Clamps and wiring over a lift motor need a streamlined upper cover on each front boom of an unmanned aircraft. The datum is the boom's axis above the motor's axis; y points aft and z up.
- A 40 mm boom tube comes in from behind and ends at y = -55.
- Two clamps at y = ±48, 10 mm thick, reach 23.5 mm from the boom's axis. Their ears reach 31 mm to one side, up to z = 13 with the screw heads.
- The lower cover meets this one at z = 0. Its outline is about 117 mm wide and runs from y = -80 to 104.
- A motor plate lies at z = -25, 4 mm thick, with 3.4 mm holes at x = ±36, y = ±40. The lower cover has pilot holes for 2.9 mm screws beneath them.
- Air at up to 35 m/s, vibration, sun and showers. It carries no thrust.
- Removable from above. 120 a year.

With no thrust to carry, the cover only has to be smooth, light and quick to remove. I sinter it in nylon with a 1.5 mm wall. A formed sheet would give the skin but not the screw posts.

The crown is about 31.5 mm above the boom's axis over the middle and falls toward both ends, clearing the clamps' 23.5 mm inside. Behind, a 40.6 mm bore lets the tube in. The front stays closed.

Four 9 mm posts run down from the skin to the motor plate at z = -25. Each is bored 6.4 mm from above to 5 mm short of its foot, so the screw head sits deep inside and clamps just that 5 mm. The same screw goes on through the plate into the lower cover, so four screws hold both covers. The posts run into the wall all round, because a post that only touched a thin skin would crack off under vibration.

CAD program (CadQuery, mm):

```python
"""The upper cover on a front boom: side is 1, and through is False because the boom ends inside. Side -1 would make the lower cover."""

import math
from functools import cache
import cadquery as cq

GLUE = 0.1
CLEAR = {2: 2.4, 2.9: 3.2, 3: 3.4, 4: 4.5, 5: 5.5}  # clearance holes
PILOT = 2.3
BOOM_D = 40
MOTOR_D = 92
MOUNT_Z = -25
MOUNT_T = 4
POD_SCREW = (36, 40)
POD_POST_D = 9
POD_WALL = 1.5
POD_ROWS = (  # y, half width, height, depth
    (-80, 3, 2, 3), (-79, 20, 14, 24), (-64, 40, 26, 42), (-32, 56, 30, 45), (0, 60, 32, 45),
    (30, 56, 31, 45), (58, 42, 28, 43), (78, 27, 24, 28), (104, 22, 22, 22),
)


@cache
def faired(rows, k):
    """The row at the running number k of a table, on a fair curve from its first row to its last."""
    rows = [[2 * a - b for a, b in zip(rows[0], rows[1])], *rows, [2 * a - b for a, b in zip(rows[-1], rows[-2])]]
    i = max(0, min(int(k), len(rows) - 4))
    t = k - i
    shares = ((1 - t) ** 3 / 6, (3 * t ** 3 - 6 * t * t + 4) / 6, (3 * (t + t * t - t ** 3) + 1) / 6, t ** 3 / 6)
    return tuple(sum(a * b for a, b in zip(shares, column)) for column in zip(*rows[i:i + 4]))


def lofted(section, marks):
    """A solid through section(k), lofted bay by bay between the marks."""
    bays = [[section(a + (b - a) * j / 4) for j in range(5)] for a, b in zip(marks, marks[1:])]
    sides = [face for bay in bays for face in cq.Solid.makeLoft(bay).Faces() if face.geomType() != "PLANE"]
    ends = [cq.Face.makeFromWires(bays[0][0]), cq.Face.makeFromWires(bays[-1][-1])]
    return cq.Solid.makeSolid(cq.Shell.makeShell([*sides, *ends])).fix()


def corners(x, y):
    return [(x, y), (-x, y), (-x, -y), (x, -y)]


def at_screws(d, start, end):
    """A cylinder at each pod screw, from one height to another."""
    return cq.Workplane("XY", origin=(0, 0, start)).pushPoints(corners(*POD_SCREW)).circle(d / 2).extrude(end - start)


def pod_body(side, wall):
    def section(k):
        y, half, up, down = faired(POD_ROWS, k)
        ahead, behind = faired(POD_ROWS, k - 0.01), faired(POD_ROWS, k + 0.01)
        inset = lambda i: wall * min(math.hypot(1, (behind[i] - ahead[i]) / (behind[0] - ahead[0])), 2.5)
        # full is 0.55 for an ellipse and 0.9 for a rounded box
        full = 0.6 if side > 0 else 0.56 + 0.3 * min(1, (down - POD_ROWS[-1][3]) / 15) * (y > 0) + 0.3 * (y <= 0)
        half, high = half - inset(1), side * ((up - inset(2)) if side > 0 else (down - inset(3)))
        foot = -side * (1 + wall)
        return (
            cq.Workplane(cq.Plane(origin=(0, y, 0), xDir=(-1, 0, 0), normal=(0, 1, 0)))
            .moveTo(half, 0)
            .bezier([(half, full * high), (full * half, high), (0, high)], includeCurrent=True)
            .bezier([(-full * half, high), (-half, full * high), (-half, 0)], includeCurrent=True)
            .lineTo(-half, foot)
            .lineTo(half, foot)
            .close()
            .val()
        )

    last = len(POD_ROWS) - 1
    return cq.Workplane(obj=lofted(section, (1.4, *range(2, last), last - 0.6) if wall else (0.2, *range(1, last + 1))))


side = 1
through = False

# they run on into the middle of the wall
posts = at_screws(POD_POST_D, *((0, 40) if side > 0 else (-60, MOUNT_Z - MOUNT_T))).intersect(pod_body(side, POD_WALL / 2))

pod = pod_body(side, 0).cut(pod_body(side, POD_WALL)).union(posts)
if side > 0:
    rim = (
        cq.Workplane("XY", origin=(0, 0, -5))
        .moveTo(0, 10)
        .rect(200, 220)
        .pushPoints(corners(*POD_SCREW))
        .circle(9.2 / 2)
        .extrude(5 + GLUE)
    )
    pod = (
        pod.union(at_screws(POD_POST_D, MOUNT_Z, 0))
        .cut(rim)
        .cut(at_screws(6.4, MOUNT_Z + 5, 40))
        .cut(at_screws(CLEAR[2.9], MOUNT_Z, 0))
    )
else:
    pod = (
        pod.cut(cq.Workplane("XY", origin=(0, 10, -GLUE)).rect(200, 220).extrude(60))
        .cut(cq.Workplane("XY", origin=(0, 0, -60)).circle((MOTOR_D + 4) / 2).extrude(MOUNT_Z + 60))
        .cut(at_screws(PILOT, MOUNT_Z - MOUNT_T - 8, MOUNT_Z))
    )
pod = pod.cut(cq.Workplane("XZ", origin=(0, 120, 0)).circle((BOOM_D + 0.6) / 2).extrude(120 + 120 * through))

result = pod
```
